The fan box closes the base of a clean bench between its legs. Two blowers in it draw 0.31 m³/s of room air through its front.

From the bench's centre (x), the worktop's front edge (y, backward) and the floor (z), in mm:
- Legs: inner faces at x ±530.
- Underside z 70, front face y 410, rear face y 816; a deck covers it at z 725.
- Felt prefilter, 1055 x 459: bears on the front, centred at z 392. Suction of 70 Pa presses it on with 34 N.
- Prefilter's upper rail: M4 studs at z 655, x 0 and ±470. Its lower rail meets the front at z 161.
- Rear service opening: z 175 to 700. Panel screws M4 at z 163, x ±77, ±232, ±387.
- C14 inlet, body 27.1 x 31.6, M3 screws 40 apart: rear face, x 340, z 120.
- M4 earth studs: floor, y 765, x 200 and 410.

We build 300 a year.

Three faces are needed, since the legs close the ends and the deck the top. One sheet of 1.21 mm DC01 steel gives them with two bends: front wall, floor and a low rear sill. It is laser cut, folded, welded between the legs and powder coated. At 300 a year a press tool would not pay.

The intake is 21 windows of 132 x 126 mm, together 0.35 m², so the air passes at 0.31 / 0.35 = 0.9 m/s. The 12 mm bars between them hold the soft pad against its 34 N; one large opening would let it belly inward. The windows span 996 x 402 mm, which leaves the pad a seat about 29 mm wide all round, so dust cannot slip past its edge.

The sill ends at z 175, level with the service opening. It has room for the inlet's 27.5 x 32 mm cut-out below six holes for pressed-in M4 nuts. The panel can then be screwed on from behind, with no hand inside.

The model, in CadQuery:

```python
"""Fan box."""

import cadquery as cq

T = 1.21
LIP = 20
WIDTH, LEG_W = 1200, 70
KNEE = WIDTH / 2 - LEG_W
BOX_Y = 410
BACK_Y = 816
BASE_Z, DECK_Z = 70, 725
SILL_Z = 175  # edge of the service opening
FOAM_W = 16
SCREW_IN = LIP - FOAM_W / 2
GRILLE_H = 460
GRILLE_LIFT = 22
GRILLE_Z = 392
GRILLE_TOP = GRILLE_Z + GRILLE_H / 2
RAIL_Z = GRILLE_TOP + GRILLE_LIFT + T
INLET_X = 340
INLET_Z = 120
INLET = (27.5, 32)
CLINCH_HOLE = {3: 4.2, 4: 5.4}
CLEAR = {4: 5}
SERVICE_W = 2 * KNEE + 2 * SCREW_IN
SERVICE_ROW = 8
RAIL_STUDS = [(x, RAIL_Z + LIP / 2) for x in (-470, 0, 470)]
INLET_HOLES = [(-20, 0), (20, 0)]
EARTH_AT = [(410, 765), (200, 765)]  # incoming earth; the service panel's lead

# sheet folded at the two bottom corners
box = (
    cq.Workplane("YZ")
    .moveTo(BOX_Y, DECK_Z)
    .lineTo(BOX_Y, BASE_Z + 2 * T)
    .tangentArcPoint((BOX_Y + 2 * T, BASE_Z), relative=False)
    .lineTo(BACK_Y - 2 * T, BASE_Z)
    .tangentArcPoint((BACK_Y, BASE_Z + 2 * T), relative=False)
    .lineTo(BACK_Y, SILL_Z)
    .lineTo(BACK_Y - T, SILL_Z)
    .lineTo(BACK_Y - T, BASE_Z + 2 * T)
    .tangentArcPoint((BACK_Y - 2 * T, BASE_Z + T), relative=False)
    .lineTo(BOX_Y + 2 * T, BASE_Z + T)
    .tangentArcPoint((BOX_Y + T, BASE_Z + 2 * T), relative=False)
    .lineTo(BOX_Y + T, DECK_Z)
    .close()
    .extrude(KNEE, both=True)
)

# intake; its bars carry the pad
intake = (
    cq.Workplane("XZ", origin=(0, BOX_Y, GRILLE_Z))
    .rarray(144, 138, 7, 3)
    .rect(132, 126)
    .extrude(-T)
    .edges("|Y")
    .fillet(8)
)
box = box.cut(intake)

# for the IEC 60320 C14 inlet
inlet_plane = cq.Workplane("XZ", origin=(INLET_X, BACK_Y, INLET_Z))
inlet = inlet_plane.rect(*INLET).extrude(T).edges("|Y").fillet(2)
inlet_holes = (
    cq.Workplane("XZ", origin=(INLET_X, BACK_Y, INLET_Z))
    .pushPoints(INLET_HOLES)
    .circle(CLINCH_HOLE[3] / 2)
    .extrude(T)
)
box = box.cut(inlet).cut(inlet_holes)

# rail studs
rail_holes = (
    cq.Workplane("XZ", origin=(0, BOX_Y, 0))
    .pushPoints(RAIL_STUDS)
    .circle(CLEAR[4] / 2)
    .extrude(-T)
)
box = box.cut(rail_holes)

# earth studs
earth_holes = (
    cq.Workplane("XY", origin=(0, 0, BASE_Z))
    .pushPoints(EARTH_AT)
    .circle(4 / 2)
    .extrude(T)
)
box = box.cut(earth_holes)

# clinch nuts for the service panel
service_holes = (
    cq.Workplane("XZ", origin=(0, BACK_Y, SILL_Z - SCREW_IN))
    .rarray(SERVICE_W / (SERVICE_ROW - 1), 1, SERVICE_ROW - 2, 1)
    .circle(CLINCH_HOLE[4] / 2)
    .extrude(T)
)
box = box.cut(service_holes)

result = box
```
